- Sealed lid of a gripper's electronics drum; also the seat by which the gripper hangs on its flange plate.
- Datum: seam with the drum, z up, cable toward +y.
- Drum: 74 mm outside, bore 69 mm. M3 threads 18.2 mm below the seam, at radius 27.5, at 30, 150, 210 and 330 degrees. A 2 mm pin stands 1.5 mm into the bore at z = −5, +y.
- Screws into the drum: M3 × 30, countersunk, self-sealing, with an NBR ring under each head.
- Flange plate: 63.34 mm across, z = 7 to 14, with a notch 17.2 mm wide from y = 20.9 outward. M3 threads in its rim at z = 10.5, at 25, 155, 205 and 335 degrees.
- The arm's flange, 63 mm across, lies on the plate and reaches down to z = 14; the rim may surround it by 4 mm.
- Cable gland: M10 × 1, stud 4.5 mm, collar 14.6 mm, pointing to +y.
- Wires inside rise to z = 4.6.
- Load: 25 N m of bending when one finger is blocked, or 200 N axial. IP54.
- 1,200 a year.

Sealing comes first, so neck, O-ring groove and outside are turned in one chucking from 6061 bar; recess, plate seat and holes are milled after. The groove leaves 0.75 mm for a 1 mm cord, a squeeze of a quarter.

The plate's seat lies 7 mm above the seam, which leaves a 2 mm roof over the wires. Four upright countersunk screws draw the seam shut from that seat, and lugs thicken the roof to 5 mm under them. Their holes open into the sealed room, so the ring under each head keeps water out; plain screws would not do. The plate then covers their heads.

An M10 gland is too tall for the space under the roof. Its axis is at z = 8, and a hood 17 mm wide stands up through the plate's notch to make room. The hood also clocks the plate. A slot in the neck takes the drum's pin.

The rim is 5.3 mm thick round the plate and carries four radial countersunk holes. It rises 4 mm past the plate, round the arm's flange.

CAD program (FreeCAD, mm):

```python
"""Flange cap."""

import math
import FreeCAD as App
import Part
from FreeCAD import Vector

PITCH = {2: 0.4, 2.5: 0.45, 3: 0.5, 10: 1}
CLEARANCE = {2: 2.4, 2.5: 2.9, 3: 3.4, 6: 6.6}
SUNK_HEAD = {2: 4.48, 3: 6.72}  # ISO 10642
EDGE = 0.3  # seams, dowel holes and handled edges
LEAD = 0.5  # lead-in of spigots and bores
SPIGOT_PLAY = 0.06
DRUM_R = 37
NECK_R = 34.5
ROOM_CORNER = 4.5
CAP_H, RECESS_DEPTH = 18, 4
RECESS_D = 63.4  # takes the flange plate, and over it the 63 mm flange of ISO 9409-1-50-4-M6
PLATE_T, ROOF_T = 7, 2
BOLT_FACE_Z = CAP_H - RECESS_DEPTH
PLATE_Z = BOLT_FACE_Z - PLATE_T
CAP_ROOF_Z = PLATE_Z - ROOF_T
NECK_L, CAP_ROOM_R, LUG_R, LUG_D, LUG_Z = 7, 32.5, 29.5, 11, 2
GROOVE_W = 1.4
GROOVE_DEPTH = 0.75
GROOVE_Z = -1.9
CAP_SCREW = 3
CAP_SCREW_R = 27.5
CAP_SCREW_ANGLES = (30, 150, 210, 330)
CAP_SCREW_SINK = 0.2
KEY_Z = -5
KEY_SLOT_W = 2.1
GLAND, GLAND_Z, GLAND_SEAT_Y, GLAND_SEAT_D, GLAND_STUD = 10, 8, 36.2, 15, 4.5  # M10 x 1: the lead's plugs pass its 9 mm core one after the other
HOOD_W = 17
HOOD_Y = 21
HOOD_CORNER = 3.2
HOOD_WALL = 2
HOOD_SINK = 0.1
PLATE_SCREW = 3
PLATE_SCREW_ANGLES = (25, 155, 205, 335)


def polar(radius, angle, z=0):
    return Vector(radius * math.cos(math.radians(angle)), radius * math.sin(math.radians(angle)), z)


CAP_SCREWS = [polar(CAP_SCREW_R, angle, PLATE_Z) for angle in CAP_SCREW_ANGLES]


def corner_arc(centre, start, end):
    """The shorter arc round a centre from start to end."""
    middle = (start - centre) + (end - centre)
    middle = centre + middle * ((start - centre).Length / middle.Length)
    return Part.Arc(start, middle, end).toShape()


def countersunk_hole(radius, sink_radius, depth, position, direction):
    """A screw hole with a 90 degree countersink at its mouth."""
    hole = Part.makeCylinder(radius, depth, position, direction)
    return hole.fuse(Part.makeCone(sink_radius, radius, sink_radius - radius, position, direction))


def cap_room_outline():
    """The room in the cap, with a lug behind each screw."""
    lug_r = LUG_D / 2
    corner_r = CAP_ROOM_R - ROOM_CORNER  # the corners' centres lie on this circle
    turn = math.degrees(math.acos((corner_r**2 + LUG_R**2 - (lug_r + ROOM_CORNER)**2) / (2 * corner_r * LUG_R)))
    edges = []
    for angle, following in zip(CAP_SCREW_ANGLES, CAP_SCREW_ANGLES[1:] + (CAP_SCREW_ANGLES[0] + 360,)):
        lug = polar(LUG_R, angle)
        before, after = polar(corner_r, angle - turn), polar(corner_r, angle + turn)
        start = lug + (before - lug) * (lug_r / (lug_r + ROOM_CORNER))
        end = lug + (after - lug) * (lug_r / (lug_r + ROOM_CORNER))
        edges += [
            corner_arc(before, polar(CAP_ROOM_R, angle - turn), start),
            Part.Arc(start, polar(LUG_R - lug_r, angle), end).toShape(),
            corner_arc(after, end, polar(CAP_ROOM_R, angle + turn)),
            Part.Arc(
                polar(CAP_ROOM_R, angle + turn),
                polar(CAP_ROOM_R, (angle + following) / 2),
                polar(CAP_ROOM_R, following - turn),
            ).toShape(),
        ]
    return Part.Face(Part.Wire(edges))


def plate_outline(radius):
    """The seat of the flange plate, with the notch round the hood."""
    x, r = HOOD_W / 2, HOOD_CORNER
    tip_y = math.sqrt((radius - r)**2 - (x + r)**2)
    sides = []
    tips = []
    for side in (1, -1):
        low, high = Vector(side * x, HOOD_Y + r, 0), Vector(side * x, tip_y, 0)
        centre = Vector(side * (x + r), tip_y, 0)
        tip = centre * (radius / (radius - r))
        sides.append([
            corner_arc(Vector(side * (x - r), HOOD_Y + r, 0), Vector(side * (x - r), HOOD_Y, 0), low),
            Part.LineSegment(low, high).toShape(),
            corner_arc(centre, high, tip),
        ])
        tips.append(tip)
    right, left = sides
    bottom = Part.LineSegment(Vector(r - x, HOOD_Y, 0), Vector(x - r, HOOD_Y, 0)).toShape()
    rim = Part.Arc(tips[0], Vector(0, -radius, 0), tips[1]).toShape()
    return Part.Face(Part.Wire([bottom] + right + [rim] + left[::-1]))


def gland_pocket():
    width = HOOD_W - 2 * HOOD_WALL
    y = HOOD_Y + HOOD_WALL
    pocket = Part.makeBox(width, GLAND_SEAT_Y - GLAND_STUD - y, GLAND_Z + GLAND / 2, Vector(-width / 2, y, 0))
    return pocket.makeFillet(HOOD_CORNER, [e for e in pocket.Edges if e.BoundBox.ZLength > 1])


neck = NECK_R - SPIGOT_PLAY / 2
groove_r = NECK_R - GROOVE_DEPTH
recess_r = RECESS_D / 2
hood_top = BOLT_FACE_Z - HOOD_SINK
profile = [
    (CAP_ROOM_R, -NECK_L),
    (neck - LEAD, -NECK_L),
    (neck, -NECK_L + LEAD),
    (neck, GROOVE_Z - GROOVE_W / 2),  # O-ring groove
    (groove_r, GROOVE_Z - GROOVE_W / 2),
    (groove_r, GROOVE_Z + GROOVE_W / 2),
    (neck, GROOVE_Z + GROOVE_W / 2),
    (neck, 0),
    (DRUM_R - EDGE, 0),
    (DRUM_R, EDGE),
    (DRUM_R, CAP_H - LEAD),
    (DRUM_R - LEAD, CAP_H),
    (recess_r + LEAD, CAP_H),  # the recess
    (recess_r, CAP_H - LEAD),
    (recess_r, hood_top),
    (0, hood_top),
    (0, LUG_Z),
    (CAP_ROOM_R, LUG_Z),
]
points = [Vector(r, 0, z) for r, z in profile]
cap = Part.Face(Part.makePolygon(points + points[:1])).revolve(Vector(0, 0, 0), Vector(0, 0, 1), 360)

# the seat of the flange plate under the recess
seat = plate_outline(recess_r).extrude(Vector(0, 0, PLATE_T))
cap = cap.cut(seat.translated(Vector(0, 0, PLATE_Z)))
cap = cap.cut(cap_room_outline().extrude(Vector(0, 0, CAP_ROOF_Z)))
cap = cap.cut(gland_pocket())

for position in CAP_SCREWS:
    cap = cap.cut(countersunk_hole(
        CLEARANCE[CAP_SCREW] / 2, SUNK_HEAD[CAP_SCREW] / 2 + CAP_SCREW_SINK, PLATE_Z, position, Vector(0, 0, -1)))

gland_seat = Vector(0, GLAND_SEAT_Y, GLAND_Z)
cap = cap.cut(Part.makeCylinder(GLAND_SEAT_D / 2, DRUM_R - GLAND_SEAT_Y, gland_seat, Vector(0, 1, 0)))
cap = cap.cut(Part.makeCylinder(GLAND / 2, GLAND_STUD + PITCH[GLAND], gland_seat, Vector(0, -1, 0)))

for angle in PLATE_SCREW_ANGLES:
    cap = cap.cut(countersunk_hole(
        CLEARANCE[PLATE_SCREW] / 2, SUNK_HEAD[PLATE_SCREW] / 2 + CAP_SCREW_SINK + LEAD, PLATE_T + LEAD,
        polar(DRUM_R + LEAD, angle, PLATE_Z + PLATE_T / 2), polar(-1, angle)))

# slot for the clocking pin
slot_y = CAP_ROOM_R - LEAD
slot_l = 2 * (NECK_L + KEY_Z)
slot = Part.makeBox(KEY_SLOT_W, NECK_R - slot_y, slot_l, Vector(-KEY_SLOT_W / 2, slot_y, KEY_Z - slot_l))
slot = slot.fuse(Part.makeCylinder(KEY_SLOT_W / 2, NECK_R - slot_y, Vector(0, slot_y, KEY_Z), Vector(0, 1, 0)))
cap = cap.cut(slot.removeSplitter())

result = cap.removeSplitter()
Part.show(result)
```
